- Covers the camera electronics of a pocket quadcopter and forms its nose. It is the face that buyers see.
- Datum: craft's centre on the floor, nose −y, z up; mm.
- Body: two rails to sit on, 7.6 to 10 either side of the middle, top z 24.8, from y −18 to 2.7. Nose face at y −24, nose top z 14.5. On it stands a block up to the deck, z 19.5: 15.1 wide with its front at y −23, and wider behind y −21. A notch through both, 12 wide, open to the front and from z 12.1 up, takes the bezel's flange and the camera.
- Lens bezel: 10.6 round, facing forward at z 18, on an 11.6 square flange 1.2 thick whose back is at y −22.7. It must not turn, or the picture tilts.
- Wi-Fi board: 14×19.4, top z 21.1, centre y −8, 0.9 W of heat. Two 1.4 screws come up through it at (0, −15) and (0, −1), with their tips at z 24.4.
- Folded propeller blades end at z 30.5 above it.
- 100,000 a year.

Two screws have to do for both canopy and board. Bosses of 3.4 mm hang from the roof to the board's top face, so the same screws clamp the board and pull the canopy down, with 3.3 mm of thread in the plastic.

I mould it in ABS, which takes the grey paint, with 1.1 mm walls under an arched roof. The nose is a shield, 1.2 mm thick at its foot and 1.4 at the top, that reaches from z 7.4 to 29.4, which leaves 1.1 mm under the folded blades.

The bezel looks out through a 10.7 mm hole. Behind it two ribs stand 11.7 mm apart and keep the square flange from turning, so the picture stays level without a jig. With 0.1 mm of play they don't grip it, so the bezel is glued in. The hole and the shield's face need one slide at the front of the mould.

Three slots, 2.2 x 1.8 mm, in the rear wall let the board's heat out. The two sunk grooves in the shield are decoration.

The model, in CadQuery:

```python
"""Canopy."""

from math import radians, tan
import cadquery as cq

ARC = "arc"  # marks the middle point of an arc in an outline
SIDES = (-1, 1)
WALL = 1
DRAFT, LEAST_DRAFT = 1, 0.6
PLAY = 0.1
BLEND = 0.3
PILOT_D = 1.1
LONG_SCREW = 6
BOSS_D = 3.1
DECK_Z = 19.5
BODY_WALL = 1.1
NOSE = (10, 24)
BASE_TOP = 14.5
SPINE_TOP = 24.8
SHIELD_Y, CANOPY_BACK, LENS_Z = -25.3, 2.6, 18
SHIELD = ((0, 7.4), (3, 8.1, ARC), (4.6, 10.2), (5.3, 11.8), (7.6, 13.2), (7.7, 11.7), (9, 11.7), (8.7, 25.4), (8.1, 26.3), (0, 29.4, ARC))  # x, z
SHIELD_GROOVE, SHIELD_RECESS = (6.9, 19.5, 1.3, 11), 0.35  # x, z, width, height; depth
ROOF_HALF, ROOF_TOP = 8.5, 29.1
CANOPY_VENTS, CANOPY_VENT = (-3.4, 0, 3.4), (2.2, 1.8)  # x; width and height: the Wi-Fi board's warm air leaves at the back
JOWL, JOWL_HALF = ((-24.4, BASE_TOP), (-22.6, BASE_TOP), (-21.2, 16.2), (-21.1, DECK_Z + PLAY), (-18.7, DECK_Z + PLAY), (-18.6, 25.4), (-24.4, 25.4)), 8.7  # y, z
BEZEL_D = 10.6
BEZEL_FLANGE = 11.6
BEZEL_RIB = ((-24.4, 14.7), (-23.3, 14.7), (-23.1, 26), (-24.4, 26))
VIDEO_BOARD = (14, 19.4, 0.8)
VIDEO_Z = 20.3
VIDEO_SCREWS = (-15, -1)
VIDEO_TOP = VIDEO_Z + VIDEO_BOARD[2]


def figure(points, place):
    """A flat outline through points (u, v), which place() sets in space."""
    spots, edges, k = [cq.Vector(*place(*p[:2])) for p in (*points, points[0])], [], 0
    while k < len(points):
        arc = ARC in points[(k + 1) % len(points)]
        edges.append(cq.Edge.makeThreePointArc(*spots[k:k + 3]) if arc else cq.Edge.makeLine(*spots[k:k + 2]))
        k += 1 + arc
    return cq.Wire.assembleEdges(edges)


def about_v(half):
    """An outline from its half on one side of the second axis."""
    return (*half, *((-u, v, *arc) for u, v, *arc in reversed(half) if u))


def fore_flanks(points, half, base, x=0, draft=DRAFT):
    """The two side outlines of a rib with the outline (y, z), which is 2 * half thick at the height base and thinner above."""
    return [figure(points, lambda y, z: (x - s * (half - (z - base) * tan(radians(draft))), y, z)) for s in SIDES]


def roof_section(y, inset, foot=SPINE_TOP):
    """The canopy's barrel, which is a little smaller toward the tail."""
    shrink = inset + (y - SHIELD_Y) * tan(radians(DRAFT))
    return figure(about_v(((ROOF_HALF - shrink, foot), (ROOF_HALF - shrink - 0.1, SPINE_TOP + 0.9 - inset * 0.5), (0, ROOF_TOP - shrink * 0.9, ARC))), lambda x, z: (x, y, z))


def canopy_room(wall):
    barrel = cq.Solid.makeLoft([roof_section(y, wall, SPINE_TOP - 1) for y in (-NOSE[1] - 0.5, CANOPY_BACK - wall)])
    jowl = cq.Solid.makeLoft(fore_flanks(((-25, BASE_TOP - 1), (-18, BASE_TOP - 1), (-18.3, SPINE_TOP), (-25, SPINE_TOP)), JOWL_HALF - wall, BASE_TOP))
    return cq.Workplane(obj=barrel).union(jowl)


def canopy_vents():
    width, height = CANOPY_VENT
    return (
        cq.Workplane("XY", origin=(0, 0, SPINE_TOP))
        .pushPoints([(x, CANOPY_BACK - 0.4) for x in CANOPY_VENTS])
        .rect(width, 2 * BODY_WALL)
        .extrude(height, taper=2 * DRAFT)
    )


def back(z):
    return -NOSE[1] - PLAY + (z - SHIELD[0][1]) * tan(radians(LEAST_DRAFT))


def shield():
    """The front plate, with a blended front edge and a back that leans with the draft."""
    outline = figure(about_v(SHIELD), lambda x, z: (x, SHIELD_Y, z))
    behind = (
        cq.Workplane("YZ")
        .polyline([(back(5), 5), (SHIELD_Y + 4, 5), (SHIELD_Y + 4, 32), (back(32), 32)])
        .close()
        .extrude(12, both=True)
    )
    return (
        cq.Workplane(obj=cq.Solid.extrudeLinear(outline, [], cq.Vector(0, 2, 0)))
        .faces("<Y").edges().fillet(BLEND)
        .cut(behind)
    )


canopy = (
    cq.Workplane(obj=cq.Solid.makeLoft([roof_section(y, 0) for y in (SHIELD_Y + 0.6, CANOPY_BACK)]))
    .union(cq.Solid.makeLoft(fore_flanks(JOWL, JOWL_HALF, BASE_TOP)))
    .cut(canopy_room(BODY_WALL))
    .cut(canopy_vents())
    .union(shield())
)

x, z, width, height = SHIELD_GROOVE
grooves = (
    cq.Workplane("XZ", origin=(0, SHIELD_Y, 0))
    .pushPoints([(s * x, z) for s in SIDES])
    .slot2D(height, width, 90)
    .extrude(-SHIELD_RECESS)
)
lens = cq.Workplane("XZ", origin=(0, SHIELD_Y, LENS_Z)).circle((BEZEL_D + PLAY) / 2).extrude(1.5, both=True)
canopy = canopy.cut(grooves).cut(lens)

for s in SIDES:  # the bezel's square flange lies between two ribs
    canopy = canopy.union(cq.Solid.makeLoft(fore_flanks(BEZEL_RIB, WALL, LENS_Z + BEZEL_FLANGE / 2, s * ((BEZEL_FLANGE + PLAY) / 2 + WALL), -LEAST_DRAFT)))

boss_r, boss_height = (BOSS_D + 0.3) / 2, ROOF_TOP - 1 - VIDEO_TOP
for y in VIDEO_SCREWS:  # bosses
    boss = cq.Solid.makeCone(
        boss_r,
        boss_r - boss_height * tan(radians(LEAST_DRAFT)),
        boss_height,
        cq.Vector(0, y, ROOF_TOP - 1),
        cq.Vector(0, 0, -1),
    )
    pilot = cq.Workplane("XY", origin=(0, y, VIDEO_TOP)).circle(PILOT_D / 2).extrude(LONG_SCREW + 0.4)
    canopy = canopy.union(boss).cut(pilot)

result = canopy
```
